Hold a throttle servo upright on an engine's cradle; 60 a year. The servo's ears seat on a vertical plane, which is the datum, with its output 61 mm above the cradle. Its body, 12.2 x 22.8 mm, passes through that plane, centred 5.3 mm below the output. Its M2 screws lie 8.6 mm above and 19.2 mm below the output. On the body's rear side the cradle has two M3 clearance holes, 12 mm apart and 15 mm behind the plane.

At stall the servo gives 0.4 N m on a 14 mm lever, whose upright link runs 16 mm in front of the plane. The lever swings 37.5 degrees each way from level. Servo and lever weigh 20 g. The engine shakes the cradle at 147 to 167 Hz.

An upright face and a foot are one bent sheet. I cut it by laser from 3 mm 5052, which takes a bend at an inside radius of its own thickness, and tap the M2 holes straight into it. It is 24 mm wide and 75 high, with a 22 mm foot under the servo's body.

A 12.8 x 23.4 mm window takes the body and leaves a 5.6 mm strip on each side. At stall the link pulls hardest at the ends of the lever's swing, with 0.4 / (0.014 x cos 37.5°) = 36 N, 17.5 mm from the sheet's middle. Even if the two strips alone took that moment, they would see 38 MPa, under a quarter of yield.

Vibration is the weak point, and sets the sheet's thickness. With 2 mm, hence 21 N/mm at the servo's middle and 22 g moving, the bracket would sway at about 155 Hz, inside the engine's range, and the engine would drive it at resonance. The 3 mm sheet is 1.5³ = 3.4 times as stiff; with 23 g moving it sways at about 280 Hz if the foot holds firm, well above 167. The engine also shakes, more weakly, at twice its speed, from 294 Hz, which is close above. So the bracket still has to be tested on the running engine, and a bent edge would be the next remedy.

The part in CadQuery (millimetres):

```python
"""Servo bracket. Its origin is the middle of its heel; the foot points to -y."""

import cadquery as cq

ARM_Z = 322
SOCKET_H = 64
LOWER_TOP = ARM_Z - SOCKET_H / 2
ENGINE = (-195, -26, 364)
PORT_Z = 68
ISOLATOR_H = 15
CRADLE_T = 2
CRADLE_TOP = LOWER_TOP + ISOLATOR_H + CRADLE_T
LINK_L = 64
SERVO_EARS, SERVO_WINDOW = (8.6, -19.2), (12.8, 23.4, -5.3)
SERVO_BRACKET_T = 3  # at 2 the bracket would sway at the engine's speed
SERVO_BRACKET_W = 24
SERVO_BRACKET_FOOT = 22
SERVO_FEET = [(-6, -15), (6, -15)]
SERVO_Z = ENGINE[2] + PORT_Z - LINK_L


def angle_section(foot, height, t):
    """A sheet bent up by 90 degrees at an inside radius of t: its heel at the origin, its foot toward +x."""
    return (
        cq.Sketch()
        .polygon([(0, 0), (foot, 0), (foot, t), (t, t), (t, height), (0, height), (0, 0)])
        .vertices(cq.selectors.NearestToPointSelector((t, t, 0)))
        .fillet(t)
        .reset()
        .vertices(cq.selectors.NearestToPointSelector((0, 0, 0)))
        .fillet(2 * t)
        .reset()
    )


SERVO_RISE = SERVO_Z - CRADLE_TOP
SERVO_BRACKET_H = SERVO_RISE + 14

bracket = (
    cq.Workplane(cq.Plane(origin=(0, 0, 0), xDir=(0, -1, 0), normal=(-1, 0, 0)))
    .placeSketch(angle_section(SERVO_BRACKET_FOOT, SERVO_BRACKET_H, SERVO_BRACKET_T))
    .extrude(SERVO_BRACKET_W / 2, both=True)
)
bracket = (
    bracket.copyWorkplane(cq.Workplane("XY"))
    .pushPoints(SERVO_FEET)
    .circle(1.7)
    .cutBlind(SERVO_BRACKET_T)
)
bracket = (
    bracket.copyWorkplane(cq.Workplane("XZ"))
    .pushPoints([(0, SERVO_RISE + SERVO_WINDOW[2])])
    .rect(*SERVO_WINDOW[:2])
    .cutBlind(SERVO_BRACKET_T)
    .copyWorkplane(cq.Workplane("XZ"))
    .pushPoints([(0, SERVO_RISE + z) for z in SERVO_EARS])
    .circle(1)
    .cutBlind(SERVO_BRACKET_T)
)

result = bracket
```
